- Job: carries the mast of a palletizing robot's lift on the station's welded base. Two are used, 205 mm apart; 240 a year.
- Below: a 3 mm steel deck over a 110 mm square tube with 3 mm walls. The tube runs across the base and the part stands centred over it.
- Above: the mast's 20 mm thick steel seat. Its 13.5 mm holes lie on the tube's centreline at 85 and 140 mm to both sides of the middle. M12 screws come down through them and reach 15 mm below the seat.
- The seat must clear bars 12 mm high that stand on the deck, with their inner faces 165 mm from the middle.
- Load: up to 3,000 N m of tipping from the mast, in any direction, reversing with every swing of the arm.
- Dry cabinet, painted base, no access from below once it is built.

The 3 mm deck can't take a screw load by itself, so the part has to bring it to the tube's side walls. I make it 110 wide, so that it lies over both of them, and weld it to the deck.

Over a spacing of 205 mm, 3,000 N m pulls 14.6 kN at one pad, or 3.7 kN on each of its four screws. That is light for M12. Since nobody can reach a nut from below, the holes are tapped M12 right through. A thickness of 20 takes the full 15 mm of screw and lifts the seat 8 mm clear of the bars beside it.

The length of 320 leaves 5 mm to each bar and 20 mm from the outer screws' centres to the ends. All this is a piece of S235 flat bar, sawn, drilled and tapped: it welds well to the base and needs no machined face.

The part in FreeCAD (millimetres):

```python
"""Lift pad."""

import FreeCAD as App
import Part
from FreeCAD import Vector

TUBE = 110
LIFT_PAD = (TUBE, 320, 20)
SEAT_SCREWS = (-140, -85, 85, 140)


def block(width, depth, z0, z1):
    return Part.makeBox(width, depth, z1 - z0, Vector(-width / 2, -depth / 2, z0))


def drilled(shape, spots, d, depth):
    """Holes that go down the z axis of each place."""
    holes = [
        Part.makeCylinder(d / 2, depth + 1, spot - Vector(0, 0, depth + 0.5))
        for spot in spots
    ]
    return shape.cut(holes)


def make_lift_pad():
    pad = block(LIFT_PAD[0], LIFT_PAD[1], 0, LIFT_PAD[2])
    return drilled(pad, [Vector(0, y, LIFT_PAD[2]) for y in SEAT_SCREWS], 12, LIFT_PAD[2])


result = make_lift_pad()
Part.show(result)
```
